- Fixed nut of a hand-worked clamp: a steel screw Tr20 x 4 turns in it and pushes a jaw with up to 2.9 kN.
- Datum: the screw's axis, at the face of the nut block toward the jaw.
- Nut block: steel, 24 thick, with a through bore 26 H7. The nut must neither turn nor shift in it.
- The clamping force drives the nut away from the jaw.
- A flat bed lies 16 below the axis.
- With the clamp closed on a workpiece 136 long, a thrust washer on the screw, 23 across, is 68 from the datum. It must be able to come back by 65 and may stop against the nut.
- At the other end of the travel, a 20 mm shoulder on the screw may stop against the nut.
- Used some 25 times an hour in dry, abrasive dust. Yearly need: 30.

Steel on steel would gall in this dust, so the nut is CuSn12 bronze. It wears before the screw does and can be pressed out and replaced.

A rim on the jaw's side takes the thrust, because the force pulls it against the block. It is 30 across, which leaves 1 above the bed, and 3 thick, which is all that the 65 of travel allows. In shear it carries 2,900 / (π x 26 x 3) = 12 MPa.

The body is a press fit, 0.014 to 0.05 tight, so the nut does not turn with the screw. It ends 0.5 inside the block, with a tapered end to start it in the bore.

Rim and body give 26.5 of thread, or 6.6 turns. The flank pressure is 2,900 / (6.6 x π x 18 x 2) = 4 MPa, low enough for a slow screw with poor lubrication.

Seat, bore and thread are turned in one chucking, so the screw runs true to the block. Both ends are flat, as stops.

The part in CadQuery (millimetres):

```python
"""Clamp nut."""

from math import radians, tan
import cadquery as cq

LEAD = 4
CLAMP_D = 20
FLANK_ANGLE, ROOT_PLAY, FLANK_PLAY = 30, 0.25, 0.1
NUT_BLOCK_T = 24
CLAMP_NUT_D, NUT_PRESS, CLAMP_NUT_RIM_D, CLAMP_NUT_RIM = 26, 0.04, 30, 3  # the rim takes the thrust
LEAD_IN = 0.5  # the nut ends so far inside the block


def turn(profile):
    """Revolves corners (diameter, z) about Z."""
    points = [(d / 2, z) for d, z in profile]
    return cq.Workplane("XZ").polyline(points).close().revolve(360, (0, 0, 0), (0, 1, 0))


def groove_width(depth):
    """Of a trapezoidal thread, so far under its pitch line."""
    return LEAD / 2 + FLANK_PLAY - 2 * depth * tan(radians(FLANK_ANGLE / 2))


def trapezoid_thread(body, d, first, turns, inside=False):
    """Cuts a right-hand 30 degree thread along Z, from lead number first on; a nut's groove lies half a lead further."""
    pitch_r, z = d / 2 - LEAD / 4, LEAD / 2 * inside
    depths = LEAD / 4 + ROOT_PLAY, -LEAD / 4 - 0.3
    root, mouth = (pitch_r + (depth if inside else -depth) for depth in depths)
    narrow, wide = (groove_width(depth) / 2 for depth in depths)
    helix = cq.Wire.makeHelix(LEAD, LEAD, pitch_r, center=cq.Vector(0, 0, z))
    groove = (
        cq.Workplane("XZ")
        .polyline([(root, z - narrow), (mouth, z - wide), (mouth, z + wide), (root, z + narrow)])
        .close()
        .sweep(helix, isFrenet=True)
        .val()
    )
    for odd in (0, 1):
        places = [(0, 0, k * LEAD) for k in range(first + odd, first + turns, 2)]
        grooves = cq.Workplane("XY").pushPoints(places).eachpoint(lambda loc: groove.moved(loc))
        body = body.cut(grooves)
    return body


def make_clamp_nut():
    seat, bore, end = CLAMP_NUT_D + NUT_PRESS, CLAMP_D - LEAD, NUT_BLOCK_T - LEAD_IN
    piece = turn([
        (bore, -CLAMP_NUT_RIM),
        (CLAMP_NUT_RIM_D, -CLAMP_NUT_RIM),
        (CLAMP_NUT_RIM_D, 0),
        (seat, 0),
        (seat, end - 1.5),
        (seat - 1, end),
        (bore, end),
    ])
    return trapezoid_thread(piece, CLAMP_D, -2, 8, inside=True)


result = make_clamp_nut()
```
